Four microscope objectives (RMS thread 20.32 x 0.706 mm, shoulder 26.4 mm across, 70 g each) sit on a turret that users turn by its rim against about 230 N mm. Its axis leans 20°, and the working objective must stand upright. The shoulders' centres lie at 25 mm radius in one plane, the datum. A thrust bearing, 18 mm across and 5.5 mm high with its top in that plane, presses the turret down with 65 N round a 9.96 mm stud. From below it takes a hardened race ring, 81.5 mm outside, between 8 and 14 mm under the datum, turned to the ports by a 2.5 mm pin at 31.5 mm radius, midway between two ports. A fixed disc 72.4 mm across lies beneath, its top at 11.5 mm, and spilled medium must stay off the balls there. A cell centred at 10x must stay within 0.25 mm at 40x, 45 mm above the shoulder. 3,000 a year.

Every port has to bring its objective to the same point, so race seat, bearing seat and ports are cut to one axis. The body is turned from bar and the four ports are then milled. It is 7075-T6, hard enough for threads in which objectives are changed.

Each port leans 20° outward, which cancels the lean of the turret's axis for the one in use. The top is a 20° cone, so it lies parallel to the objectives' shoulders, and the 27.2 mm spot faces need to be only about 1.3 mm deep at their centres.

The centre has an 18.2 mm well for the thrust bearing, on a 2.5 mm floor. About 3 mm of metal remains between the well and the ports.

A skirt 1.7 mm thick, 1.2 mm at the grip's grooves, surrounds the race ring and reaches 2.5 mm below the top of the fixed disc, so spills drip off outside the balls. Seventy-two grooves, 0.5 mm deep, give the 85 mm rim its grip.

CAD program (build123d, mm):

```python
"""Turret."""

import math
from build123d import *

def sin(angle):
    return math.sin(math.radians(angle))


def cos(angle):
    return math.cos(math.radians(angle))


def tan(angle):
    return math.tan(math.radians(angle))


def polar(radius, angle):
    return radius * cos(angle), radius * sin(angle)


UP = (0, 0, 1)
LOW = (Align.CENTER, Align.CENTER, Align.MIN)
COARSE = {2: 0.4, 3: 0.5, 4: 0.7, 5: 0.8, 6: 1}  # ISO pitches
TIGHT = 0.02  # holes for dowel pins are reamed so much under size


def hole(at, along, d, depth, tap=0, sink=0, ream=False):
    """A drilled hole: depth at full size, the length that is tapped, the countersink's diameter."""
    return dict(at=tuple(at), along=tuple(along), d=d, depth=depth, tap=tap, sink=sink, ream=ream)


TILT = 20
PORT_R = 25
RMS = 20.32
PORT_SEAT = 27.2
PORTS = [Rot(0, 0, 90 * k) * Pos(0, PORT_R, 0) * Rot(-TILT, 0, 0) for k in range(4)]
TURRET_R, TURRET_RIBS, SKIRT, TURRET_CROWN = 42.5, 72, -14, 6.1
RING_R, RING_TOP = 40.8, -8  # the hardened race in the turret
STUD_D = 10
STUD_SEAT = 0
THRUST_D = 18
THRUST_H = 5.5
KEY_D = 2.5
KEY_R = 31.5
KEY_ANGLE = 45


def turned(profile):
    with BuildPart() as part:
        with BuildSketch(Plane.XZ):
            Polygon(*profile, align=None)
        revolve(axis=Axis.Z)
    return part.part


def drills(holes):
    """What the holes take away."""
    cutters = []
    for h in holes:
        r = h["d"] / 2
        core = r - COARSE[h["d"]] / 2 if h["tap"] else r
        mouth = [(h["sink"] / 2 + 1, -1), (r, h["sink"] / 2 - r)] if h["sink"] else [(r, -1)]
        threaded = [(r, h["tap"]), (core, h["tap"])] if h["tap"] else []
        cutters.append(Plane(h["at"], z_dir=h["along"]) * turned([(0, -1), *mouth, *threaded, (core, h["depth"]), (0, h["depth"] + 0.6 * core)]))
    return cutters


TURRET = [(STUD_D / 2 + 0.03, RING_TOP), (RING_R, RING_TOP), (RING_R, SKIRT), (TURRET_R, SKIRT), (TURRET_R, TURRET_CROWN - (TURRET_R - 12) * tan(TILT)), (12, TURRET_CROWN),
          (THRUST_D / 2 + 0.1, TURRET_CROWN), (THRUST_D / 2 + 0.1, STUD_SEAT - THRUST_H), (STUD_D / 2 + 0.03, STUD_SEAT - THRUST_H)]
TURRET_HOLES = [hole((*polar(KEY_R, KEY_ANGLE), RING_TOP), UP, KEY_D - TIGHT, 5.1, ream=True)]
RIB_CUTTER, RIB_DEPTH = 3, 0.5

with BuildPart() as turret:
    add(turned(TURRET))
    with Locations(*PORTS):
        Cylinder(PORT_SEAT / 2, 5, align=LOW, mode=Mode.SUBTRACT)
        Cylinder(RMS / 2, 32, mode=Mode.SUBTRACT)
    with PolarLocations(TURRET_R + RIB_CUTTER / 2 - RIB_DEPTH, TURRET_RIBS, 180 / TURRET_RIBS):
        Cylinder(RIB_CUTTER / 2, -4 * SKIRT, mode=Mode.SUBTRACT)
    add(drills(TURRET_HOLES), mode=Mode.SUBTRACT)

result = turret.part
```
